Two limit switches sit side by side on the 3 mm leg of a sheet-metal bracket, 88 mm long, and this part gives their four M4 x 25 screws something to grip behind it. The screws pass through 16 mm of switch and the leg; measured from the bracket's middle they lie at 9.5 and 34.5 mm to either side, in one row 9 mm below the leg's free edge. The leg's holes are slots that allow 2 mm of height adjustment, so the grip must move with the switches. The place is cramped, exposed to dust and shaken by the drive. 120 are needed a year.

Threads in the bracket are out: 3 mm of sheet is thin for them, and the slots must stay open for adjustment. Four loose nuts would each need a spanner in a cramped place. One strip with four threads can't turn, and it slides with the switches as they are set.

It is sawn from bright S235 flat, 12 x 6 mm, and tapped in a jig. The thickness matches the screw: 25 - 16 - 3 leaves 6 mm, so the M4 thread is used over its full depth and the screw ends flush.

At 12 mm wide, the strip stays 3 mm below the leg's free edge, which covers the adjustment. Its length of 88 mm equals the bracket's and leaves 9.5 mm beyond the outer holes. It is tumbled to take off the saw burr, then blackened.

The model, in build123d:

```python
"""Nut strip."""

import math
from typing import NamedTuple
from build123d import *

X, Y, Z = Vector(1, 0, 0), Vector(0, 1, 0), Vector(0, 0, 1)
STANDING = (Align.CENTER, Align.CENTER, Align.MIN)
CUT = Mode.SUBTRACT
PITCH = {4: 0.7, 5: 0.8, 6: 1, 8: 1.25, 10: 1.5, 12: 1.75}
TAP_DRILL = {4: 3.3, 5: 4.2, 6: 5, 8: 6.8, 10: 8.5, 12: 10.2}
CLEAR = {4: 4.5, 5: 5.5, 6: 6.6, 8: 9, 10: 11, 12: 14}
COUNTERBORE = {4: (8, 4.5), 6: (11, 6.5), 8: (15.5, 5), 10: (18, 6)}
DRILL_POINT = 140
SWITCH_BODY = (40, 16, 49)
SWITCH_SPAN = 44
SWITCH_HOLES = (25, 73)
ANGLE_T = 3
ANGLE_L = 88


def at(origin, up=Z, along=None):
    """A place: the piece's z goes to up, and its x to along."""
    return Plane(origin=origin, x_dir=along or (Y if abs(up.X) > 0.5 else X), z_dir=up).location


class Holes(NamedTuple):
    """Like holes: their mouths, the way in, size and depth. kind: plain, stopped (plain and blind), reamed, tapped (through), blind (tapped) or sunk (counterbored)."""
    spots: list
    way: Vector
    d: float
    depth: float
    kind: str = "plain"
    sink: tuple = ()

    @property
    def counterbore(self):
        return self.sink or COUNTERBORE[self.d]

    @property
    def drilled(self):
        return self.depth + 3 * PITCH[self.d] if self.kind == "blind" else self.depth


def span(size, middle=0):
    return middle - size / 2, middle + size / 2


def rod(d, length, spots=((0, 0, 0),), way=Z, mode=Mode.ADD):
    with Locations([at(spot, way) for spot in spots]):
        Cylinder(d / 2, length, align=STANDING, mode=mode)


def drill(*groups):
    """Cuts groups of holes in the part that is being built."""
    for holes in groups:
        rod(CLEAR[holes.d] if holes.kind == "sunk" else holes.d, holes.depth, holes.spots, holes.way, CUT)
        if holes.kind == "sunk":
            rod(*holes.counterbore, holes.spots, holes.way, CUT)
        if holes.kind in ("blind", "stopped"):
            core = TAP_DRILL[holes.d] if holes.kind == "blind" else holes.d
            rod(core, holes.drilled, holes.spots, holes.way, CUT)
            with Locations([at(Vector(spot) + holes.way * holes.drilled, holes.way) for spot in holes.spots]):
                Cone(core / 2, 0, core / 2 / math.tan(math.radians(DRILL_POINT / 2)), align=STANDING, mode=CUT)


ANGLE_Y = SWITCH_BODY[1] / 2
LEG_HOLES = Holes([(x, ANGLE_Y, SWITCH_HOLES[1]) for middle in span(SWITCH_SPAN) for x in span(SWITCH_HOLES[0], middle)], Y, CLEAR[4], ANGLE_T)
NUT_STRIP_W, NUT_STRIP_T = 12, 6
NUT_STRIP_TAPS = Holes([(x, 0, NUT_STRIP_T) for x, _, _ in LEG_HOLES.spots], -Z, 4, NUT_STRIP_T, "tapped")

with BuildPart() as part:
    Box(ANGLE_L, NUT_STRIP_W, NUT_STRIP_T, align=STANDING)
    drill(NUT_STRIP_TAPS)

result = part.part
```
